Leads of 7, 5 and 4 mm and three of 2 mm run up the back of a robot's column and need a cover against branches and hands. The back is flat, 52 mm wide and 275 long, with M3 threads on its centre line 59 and 219 mm from the lower end; the leads come in from a housing at one side, between 110 and 165 mm up, and leave at both ends. They are sheathed for outdoor use, so rain may get in. Make it for 120 columns a year.

At 120 a year a mould would not pay back, so I print the duct in PA12. It is an open channel, 260 mm long, 48 wide and 14 high, with 2.4 mm walls, and it stays inside the column's outline.

The two screws stand in the middle of the channel, in round bosses of 11 mm. That leaves 16 mm on each side of a boss, enough for the 7, 5 and one 2 mm lead next to each other. The inner height of 11.6 mm clears the thickest lead. The screw heads sink deep into the bosses, onto a floor 3 mm thick, so short screws do and nothing stands out.

A window 70 mm long is cut 16 mm into one long side, centred 139 mm up, so the leads bend in gently from the housing. The window lies in the middle of the length, so one shape turned round serves columns with the housing on either side.

The model, in OpenSCAD:

```openscad
// Cable duct.

$fn = 96;
eps = 0.01;

DUCT = [260, 48, 14];
DUCT_SCREWS = [[-80, 0], [80, 0]];
DUCT_FLOOR = 3;
DUCT_WINDOW = [70, 16];
SHELL = 2.4;

long = DUCT[0];
wide = DUCT[1];
high = DUCT[2];
half = wide / 2;
window = DUCT_WINDOW[0];
deep = DUCT_WINDOW[1];

corner = 5;
boss = 11;
// M3 screws
hole = 3.4;
head = 6.5;

// A section from low to top, with its upper corners rounded.
module arch(half, top, radius, low = 0) {
    hull() {
        for (side = [-1, 1])
            translate([side * (half - radius), top - radius])
                circle(radius);
        translate([-half, low])
            square([2 * half, top - radius - low]);
    }
}

module channel() {
    rotate([90, 0, 90])
        linear_extrude(long, center = true)
            difference() {
                arch(half, high, corner);
                arch(half - SHELL, high - SHELL, corner - SHELL, -eps);
            }
}

// A screw hole from the top, with its head sunk down to the floor.
module counterbore() {
    translate([0, 0, -eps])
        cylinder(d = hole, h = high + 2 * eps);
    translate([0, 0, DUCT_FLOOR])
        cylinder(d = head, h = high - DUCT_FLOOR + eps);
}

module window_cutter() {
    translate([0, 0, -eps])
        linear_extrude(high + 2 * eps)
            offset(r = corner)
                offset(delta = -corner)
                    translate([-window / 2, half - deep])
                        square([window, wide - half + deep]);
}

// Covers the leads on a column's back; its window looks toward the side housing.
// x = 0 lies 139 mm above the column's lower end, and z = 0 on its back.
module cable_duct() {
    difference() {
        union() {
            channel();
            for (p = DUCT_SCREWS)
                translate(p)
                    cylinder(d = boss, h = high - SHELL + eps);
        }
        for (p = DUCT_SCREWS)
            translate(p)
                counterbore();
        window_cutter();
    }
}

cable_duct();
```
